A slotted disc, 150 mm across and 0.5 thick, tells an autosampler which beaker is in place, and a fork light barrier has to be held over its edge. The disc turns 66.25 mm above a mounting plate; the barrier, a few grams, is screwed flat to an upright face that points along the disc's edge, by two M3 screws one above the other, 4 mm over and under the disc's plane and 85 mm from its axis. In the plate are two M4 threads, 14 and 26 mm behind that face on a line 87.5 mm from the axis, with driver access only from above, and the disc must never touch; 1,500 a year, indoors, in a dry housing.

The load is a few grams, so what counts is holding the barrier's height and keeping off the disc. A 1.5 mm stainless 304 angle does that: laser-cut, one bend, 18 mm wide and 76 mm high.

Centred on the barrier's holes, an 18 mm strip would reach in to 85 - 9 = 76 mm, only 1 mm from the disc's edge at 75. The barrier's holes are therefore 2.5 mm off the strip's middle, towards the disc, and the gap becomes 3.5 mm.

The 34 mm foot runs away from the barrier's face, so both M4 screws stand in the open and a driver reaches them from above. Their holes are 4.5 mm. The sheet is too thin for an M3 thread, so the upright has two 4.2 mm holes for press nuts, of the hardened kind that stainless sheet needs, and the barrier can be changed without holding a loose nut behind it.

The model, in CadQuery:

```python
"""Sensor bracket. z = 0 is the mounting plate's top; x = 0 is the strip's middle, and the disc's axis lies 87.5 from it, towards -x.
BASE_Z, PULLEY_Z and DISC_Z are heights counted from 12 below the plate's top."""

import cadquery as cq

CLEAR = {3: 3.4, 4: 4.5, 5: 5.5}
STANDOFF_HOLE = 4.2
BASE_Z = 12
BRACKET_T = 1.5
PULLEY_Z = 66
PULLEY_W = 12
DISC_T = 0.5
DISC_Z = PULLEY_Z + PULLEY_W
FORK_HOLES = (-4, 4)
FORK_BRACKET = dict(width=18, foot=34, height=DISC_Z + 10 - BASE_Z)
FORK_FEET, FORK_OFFSET = (14, 26), 2.5


def angle(width, foot, height, t=BRACKET_T):
    """A bent L, extruded along x: the upright stands on y = 0, the foot runs to +y."""
    return (
        cq.Workplane("YZ")
        .polyline([(0, 0), (foot, 0), (foot, t), (t, t), (t, height), (0, height)])
        .close()
        .extrude(width / 2, both=True)
        .edges("|X")
        .edges(cq.selectors.NearestToPointSelector((0, 0, 0)))
        .fillet(2 * t)
        .edges("|X")
        .edges(cq.selectors.NearestToPointSelector((0, t, t)))
        .fillet(t)
    )


FORK_NUTS = [(-FORK_OFFSET, DISC_Z + DISC_T / 2 - BASE_Z + z) for z in FORK_HOLES]

foot_holes = (
    cq.Workplane("XY")
    .pushPoints([(0, y) for y in FORK_FEET])
    .circle(CLEAR[4] / 2)
    .extrude(BRACKET_T)
)
fork_holes = (
    cq.Workplane("XZ")
    .pushPoints(FORK_NUTS)
    .circle(STANDOFF_HOLE / 2)
    .extrude(-BRACKET_T)
)

bracket = angle(**FORK_BRACKET).cut(foot_holes).cut(fork_holes)

result = bracket
```
